On the side of a gripper, three open notches give access to the set screws that hold its stripper. Each needs a removable cover for when the stripper is down.

- Notch: 8.5 mm wide, back wall 35.8 mm from the gripper's axis, inside corners of 3.1 mm radius. Heights are from its floor.
- Set screw: M3, centred at height 21.5, facing outward. The leg that holds it ends 35.5 mm from the axis and moves up and down.
- Fixing: an M2.5 × 20 cap screw from above, into a thread in the notch floor, 39 mm from the axis. At least 3.5 mm must engage.
- The cover may not stand outside the body's 85 mm diameter by more than 0.5 mm.
- No load but handling; 600 a year.

With no load to carry, the strip only has to fill its notch and come off easily. It is milled from 6061 aluminium, 8.4 mm wide, with back corners of 3.1 mm radius to match the notch. Its back stays about 0.35 mm clear of the moving leg.

It is 24 mm high, so it covers the set screw, whose upper edge is at 23 mm. The flat front lies 42.3 mm from the axis, which brings its corners level with the round body.

The screw runs lengthwise, so no head shows on the front. A 4.7 mm counterbore, 7.8 mm deep, leaves 16.2 mm under the head, and 3.8 mm of the screw reaches the thread. The wall in front of the counterbore is about 0.95 mm, enough for a cover.

CAD program (CadQuery, mm):

```python
"""Side strip. Covers a leg's set screw; its origin is the foot of its screw hole."""

import cadquery as cq

POCKET_CORNER = 3.1
NOTCH_W = 8.5
STRIP_Z = (59.5, 83.5)
STRIP_FACE = 42.3
STRIP_BACK = 35.8
STRIP_PLAY = 0.1
STRIP_SCREW_R = 39
STRIP_GRIP = 16.2  # under the screw's head
STRIP_HOLE = (2.7, 4.7)  # clearance, counterbore

height = STRIP_Z[1] - STRIP_Z[0]
depth = STRIP_FACE - STRIP_BACK - STRIP_PLAY / 2

strip = (
    cq.Workplane("XY", origin=(STRIP_FACE - STRIP_SCREW_R - depth, 0, 0))
    .box(depth, NOTCH_W - STRIP_PLAY, height, centered=(False, True, False))
    .edges("|Z and <X")
    .fillet(POCKET_CORNER)
    .faces(">Z")
    .workplane(origin=(0, 0, 0))
    .cboreHole(STRIP_HOLE[0], STRIP_HOLE[1], height - STRIP_GRIP)
)

result = strip
```
